This frame is the hand of a desktop robot arm and hangs in a fork 28.4 mm wide. With z from the wrist's axis toward the fingertips, it holds a servo (case 40.4 x 20, ears 54.5 long with their upper face at z = 0.5, holes on 49.5 x 10, output 10.1 off centre, top of the case at z = 8 with a collar round the output, 13 across and 1.6 high, a lead 1.3 thick out of one end at z = -24.2) and two jaws that each travel 19.2 mm along x, driven by an 11-tooth pinion of module 1.25 on the servo's output. Their fingers are 23 wide and 6.3 thick. Their racks, 5.9 wide and 9.5 high, lie at z = 15.5 to 25 on opposite sides and reach at most x = ±31.8; keels, 5.6 to 10.3 mm from the middle, run below them, down to z = 11. Two 3 mm rods, 62 long, guide the jaws at y = ±6.8, z = 30.7. Each flat side takes a wrist hub with a 16.3 mm bore and four M3 screws at 14.5 mm radius, at 45, 135, 225 and 295 degrees. It carries 2 kg at z = 50 and 2 N m at the wrist. Ten a year.

A short hand keeps the load's lever small, so the servo's case straddles the wrist's axis between two side walls. The frame is 27.6 mm wide, 0.4 mm clear of the fork each side, which leaves walls of 3.55 mm beside the servo. They carry the hubs on short inserts, centred by 16.2 mm pilots.

It is printed in PETG on its end. The racks' ways then stand upright and come out straight, with 0.25 mm of play.

The frame is 64 mm long. Its end walls are 6.5 mm thick and have windows through which the racks pass, so the racks can run on past the room between the walls and still stay inside the outline. The same walls hold the rods, in holes reamed from both ends to 2.97 mm for a press fit. Between them the sides drop to z = 22.5, where nothing needs holding. The servo goes in from below and is screwed to inserts above its ears.

CAD program (FreeCAD, mm):

```python
"""Gripper frame."""

import math
import FreeCAD as App
import Part
from FreeCAD import Vector

GAP = 0.4  # beside a turning piece
REAMED = 0.03  # a pin, axle or small bearing in a reamed hole
INSERT_L = {2: 4, 3: 4, 4: 6, 5: 7}  # heat-set; the hole is 1 over the thread
B6800 = (10, 19, 5)
SERVO_L = 40.4
SERVO_W = 20
SERVO_OFFSET = 10.1
SERVO_EAR_T = 2.5
SERVO_HOLES = (49.5, 10)
SERVO_COLLAR = (13, 1.6)
WRIST_SCREW_R = 14.5
WRIST_PILOT = 0.8
WRIST_SCREW_ANGLES = (45, 135, 225, 295)  # uneven: each wrist hub goes on one way only
HAND_L, HAND_HALF, HAND_Z, HAND_END = 64, 13.8, (-3, 35), 25.5
HAND_WAIST_Z, HAND_KNEE_Z, HAND_PLATE, HAND_BEVEL = 22.5, 30.5, (41.2, -25), (1, 27.5)
SERVO_Z, FIT = -2, 0.25
RACK_Z = (15.5, 25)
RACK_MODULE = 1.25
GRIP_TEETH = 11
ROD_D = 3
ROD_Y = 6.8
ROD_Z = 30.7
FINGER_HALF = 11.5
GRIP_FLOOR_Z = 8.4
KEEL_Y = 10.3
KEEL_Z = (11, 14.7)
LEAD_GROOVE = (-21.5, 4.2, 1.5)  # z, width and depth of the groove in which the servo's case traps its lead
ON_AXIS = [(0, 0)]
ALL = (-300, 300)


def polar(r, angle, centre=(0, 0)):
    return centre[0] + r * math.cos(math.radians(angle)), centre[1] + r * math.sin(math.radians(angle))


def both(half, middle=0):
    return middle - half, middle + half


def place(axis, along, at=(0, 0)):
    """A point on a line parallel to an axis."""
    a, b = at
    return {"x": Vector(along, a, b), "y": Vector(a, along, b), "z": Vector(a, b, along)}[axis]


def block(x, y, z):
    corner = Vector(min(x), min(y), min(z))
    return Part.makeBox(abs(x[1] - x[0]), abs(y[1] - y[0]), abs(z[1] - z[0]), corner)


def slab(points, y):
    """A side outline of (x, z) corners, extruded over a span of y."""
    corners = [Vector(x, y[0], z) for x, z in points]
    return Part.Face(Part.makePolygon(corners + corners[:1])).extrude(Vector(0, y[1] - y[0], 0))


def toward(span, amount):
    return math.copysign(amount, span[1] - span[0])


def bore(axis, d, span, spots=ON_AXIS):
    way = place(axis, toward(span, 1))
    return [Part.makeCylinder(d / 2, abs(span[1] - span[0]), place(axis, span[0], spot), way) for spot in spots]


def taper(axis, d, span, spots=ON_AXIS):
    """Cones between the two diameters d."""
    way = place(axis, toward(span, 1))
    return [Part.makeCone(d[0] / 2, d[1] / 2, abs(span[1] - span[0]), place(axis, span[0], spot), way) for spot in spots]


def stub(axis, d, span, lead):
    """A journal or pilot, from its root to its chamfered tip."""
    shoulder = span[1] - toward(span, lead)
    return bore(axis, d, (span[0], shoulder)) + taper(axis, (d, d - 2 * lead), (shoulder, span[1]))


def seat(axis, d, span, spots, lead):
    """A fitting bore, from its chamfered mouth to its floor."""
    throat = span[0] + toward(span, lead)
    return taper(axis, (d + 2 * lead, d), (span[0], throat), spots) + bore(axis, d, (throat, span[1]), spots)


def insert_hole(axis, size, mouth, way, spots, spare=1.5):
    return bore(axis, size + 1, (mouth, mouth + way * (INSERT_L[size] + spare)), spots)


def ring_face(bearing):
    """Diameters up to which a shoulder touches the inner ring only, and from which the outer ring only."""
    d, outside, _ = bearing
    return d + 0.3 * (outside - d), outside - 0.3 * (outside - d)


WRIST_SCREWS = [polar(WRIST_SCREW_R, a) for a in WRIST_SCREW_ANGLES]
SERVO_SCREWS = [(x, y) for x in both(SERVO_HOLES[0] / 2) for y in both(SERVO_HOLES[1] / 2)]
RODS = [(y, ROD_Z) for y in both(ROD_Y)]
GRIP_R = RACK_MODULE * GRIP_TEETH / 2

end, (low, high), (plate_l, plate_z) = HAND_L / 2, HAND_Z, HAND_PLATE
pocket, floor = SERVO_W / 2 + FIT, RACK_Z[0] - FIT
slope = HAND_END - (HAND_KNEE_Z - HAND_WAIST_Z)
half = [(plate_l / 2, plate_z), (plate_l / 2, low), (end, low), (end, HAND_BEVEL[1]), (end - HAND_BEVEL[0], high), (HAND_END, high), (HAND_END, HAND_KNEE_Z), (slope, HAND_WAIST_Z)]
outline = half + [(-x, z) for x, z in reversed(half)]

frame = slab(outline, both(HAND_HALF))
frame = frame.cut(block(ALL, both(pocket), (plate_z, SERVO_Z + SERVO_EAR_T)))
frame = frame.cut(block(both(SERVO_L / 2 + FIT), both(pocket), (low, GRIP_FLOOR_Z)))
frame = frame.cut(insert_hole("z", 3, SERVO_Z + SERVO_EAR_T, 1, SERVO_SCREWS))
frame = frame.cut(block(both(SERVO_COLLAR[0] / 2 + GAP, SERVO_OFFSET), both(SERVO_COLLAR[0] / 2 + GAP), (GRIP_FLOOR_Z, floor)))
frame = frame.cut(block(both(HAND_END), both(FINGER_HALF + FIT), (floor, high)))
frame = frame.cut(block(both(HAND_END), both(KEEL_Y + FIT), (KEEL_Z[1], floor)))
for hand in (1, -1):
    frame = frame.cut(block(both(HAND_END), (hand * (GRIP_R - RACK_MODULE - FIT), hand * (KEEL_Y + FIT)), (KEEL_Z[0] - FIT, floor)))  # the keels' ways
    frame = frame.cut(block(ALL, (hand * (GRIP_R - RACK_MODULE - FIT), hand * (FINGER_HALF + FIT)), (floor, RACK_Z[1] + FIT)))  # the racks run out through these
    frame = frame.fuse(stub("y", ring_face(B6800)[1] - 0.1, (hand * HAND_HALF, hand * (HAND_HALF + WRIST_PILOT)), lead=0.3)).removeSplitter()
    frame = frame.cut(bore("y", 4, (hand * pocket, hand * HAND_HALF), WRIST_SCREWS))
    frame = frame.cut(seat("x", ROD_D - REAMED, (hand * end, 0), RODS, lead=0.7))
z, wide, deep = LEAD_GROOVE
frame = frame.cut(block((-wide / 2, plate_l / 2), (pocket, pocket + deep), both(wide / 2, z)))
frame = frame.cut(block(both(wide / 2), (pocket, pocket + deep), (plate_z, z)))

result = frame.removeSplitter()
Part.show(result)
```
